- Upper side member of an open frame around a computer on a greenhouse cart.
- Datum: its front end, on its centreline.
- Two uprights, 30 mm slotted profile with 8 mm slots, meet it from below at 15 and 175 mm.
- A removable brace of the same profile butts against its inner side at 175 mm. The brace's end is tapped M8, 25 deep, and must be freed from outside with a hex key.
- A flat lid lies on top.
- On one side of the cart, a mast is clamped to its outer side at 109 mm and pushes sideways with up to 200 N.
- The neighbouring frame begins 192 mm behind the datum, and a 2 mm end cap on its upper bar reaches forward to 190 mm.
- Humid air; 20 pieces a year.

The neighbours are 30 mm slotted profile, so the same stock in 6063-T6 lets standard corner brackets join uprights and mast anywhere along the slots. I saw it to 190 mm.

Only the brace needs machining. A corner bracket there would have to be undone from inside, so an M8 × 40 screw passes straight through the bar into the brace's end. Its hole is 9 mm, at 175 mm. A 14 mm counterbore, 9.5 mm deep, opens the slot's lips and gives the head a flat seat just below the slot's floor. The head ends up under the surface, and 19.5 mm of thread enters the brace.

The mast's 200 N acts between supports 160 mm apart and bends the bar with about 8 N·m, which is light work for this section.

The model, in CadQuery:

```python
"""Front top bar, drawn standing on its front end: z runs toward the rear, x toward its outer side."""

import cadquery as cq

BAR, BAR_CORNER, SLOT_W, LIP_T, SLOT_INNER_W, SLOT_STRAIGHT, SLOT_DEEP, SLOT_FLOOR_W = 30, 2, 8.2, 2.2, 16.5, 5.2, 9, 8
CORE_HOLE, CORNER_HOLE, CORNER_HOLE_PITCH, END_SCREW = 6.8, 3.5, 23, 8
SCREW_SEAT = 9.5
FRONT_L = 190
CLEAR = {3: 3.4, 4: 4.5, 5: 5.5, 6: 6.6, 8: 9}
COUNTERBORE = {4: 8, 6: 11, 8: 14}

bar = (
    cq.Workplane("XY")
    .rect(BAR, BAR)
    .extrude(FRONT_L)
    .edges("|Z")
    .fillet(BAR_CORNER)
    .faces(">Z")
    .workplane(origin=(0, 0, FRONT_L))
    .hole(CORE_HOLE)
    .faces(">Z")
    .workplane(origin=(0, 0, FRONT_L))
    .rarray(CORNER_HOLE_PITCH, CORNER_HOLE_PITCH, 2, 2)
    .hole(CORNER_HOLE)
)

face = BAR / 2
half = [(face + 1, SLOT_W / 2), (face - LIP_T, SLOT_W / 2), (face - LIP_T, SLOT_INNER_W / 2),
        (face - SLOT_STRAIGHT, SLOT_INNER_W / 2), (face - SLOT_DEEP, SLOT_FLOOR_W / 2)]
slot = cq.Workplane("XY").polyline(half + [(x, -y) for x, y in reversed(half)]).close().extrude(FRONT_L)
for angle in (0, 90, 180, 270):
    bar = bar.cut(slot.rotate((0, 0, 0), (0, 0, 1), angle))

# for another bar's end screw, its head sunk in the slot
result = (
    bar.copyWorkplane(cq.Workplane("YZ", origin=(face, 0, 0)))
    .pushPoints([(0, FRONT_L - BAR / 2)])
    .cboreHole(CLEAR[END_SCREW], COUNTERBORE[END_SCREW], SCREW_SEAT)
)
```
